The control head of a walk-behind mower tilts on the end of its handlebar. You are designing the link between the two.

Zero is the tilt pivot, with +u toward the driver. A clamping pin lies at u 90, height 23. Both pins are 74.4 mm long, and M10 screws from outside draw everything tight on their ends. The handlebar is an open channel, 81.4 mm wide inside, with the underside of its top at height 52. It ends at u 115. Each of its sides has a round hole for the pivot's screw and a curved slot, 10.4 mm wide, in which the clamping pin's screw moves as the head tilts. A 0.5 mm shim goes on each side. The head's floor plate begins at u 135, 92 mm wide and widening, with its top at height -22.

The head tilts 6 degrees each way. Somebody may put 800 N on the grips, as far out as u 590. It stands in the rain. 40 sets a year.

A channel that nests in the handlebar gives both pins a plate on each side. In 3 mm sheet it measures 74.4 mm inside, the length of the pins, and 80.4 outside, which with two shims fills the 81.4.

The web lies at the bottom, so it can rest on the head's floor for 70 mm and be welded there. The open top faces the handlebar's web. The sides are 57 mm high at the clamping pin and fall toward both ends; at full tilt about 5 mm remain above them.

At the clamping pin 800 N x 0.5 m = 400 N m. With the 11 mm holes taken out, the section modulus is about 3,200 mm3, so mild steel sees 125 MPa.

Two bends of 3 mm radius form it from a laser-cut blank. It is powder-coated after welding to the floor.

CAD program (FreeCAD, mm):

```python
"""Head channel.

x, called u below, runs toward the driver and z is up. The brief's zero, the tilt pivot, lies here at x 995, z 1097."""

import FreeCAD as App
import Part
from FreeCAD import Vector

BEAM_T = 3
PIN_L = 74.4
TILT_PIVOT = (995, 1097)
TILT_CLAMP = (1085, 1120)
HEAD_FLOOR = 1070
HEAD_FLOOR_T = 5
HEAD_DECK = HEAD_FLOOR + HEAD_FLOOR_T
CLEAR = {3: 3.4, 4: 4.5, 5: 5.5, 6: 6.6, 8: 9, 10: 11, 12: 13.5}
Y = Vector(0, 1, 0)

BEAM_HALF = PIN_L / 2 + BEAM_T


def round_bottom(solid, z, r):
    """Round the two long bottom edges, which run along x at height z."""
    edges = [e for e in solid.Edges if abs(e.CenterOfMass.z - z) < 1e-3 and e.BoundBox.XLength > 1]
    return solid.makeFillet(r, edges)


def channel(web, cheek, half, t):
    """A folded channel across the handlebar: web is the edge of the (u, z) outline cheek along which it is bent."""
    (u0, foot), (u1, _) = web
    top = max(z for u, z in cheek)
    outline = Part.makePolygon([Vector(u, -half, z) for u, z in cheek + cheek[:1]])
    outer = Part.Face(outline).extrude(Y * (2 * half))
    inner = Part.makeBox(u1 - u0 + 2, 2 * (half - t), top - foot, Vector(u0 - 1, t - half, foot + t))
    # inside bend radius t, outside 2 t
    return round_bottom(outer, foot, 2 * t).cut(round_bottom(inner, foot + t, t))


def make_head_channel():
    foot = HEAD_DECK
    web = [(972, foot), (1200, foot)]
    cheek = [*web, (1200, 1100), (1140, 1132), (1060, 1132), (972, 1116)]
    head = channel(web, cheek, BEAM_HALF, BEAM_T)
    holes = [
        Part.makeCylinder(CLEAR[10] / 2, 2 * BEAM_HALF + 2, Vector(u, -BEAM_HALF - 1, z), Y)
        for u, z in (TILT_PIVOT, TILT_CLAMP)
    ]
    return head.cut(holes).removeSplitter()


result = make_head_channel()
Part.show(result)
```
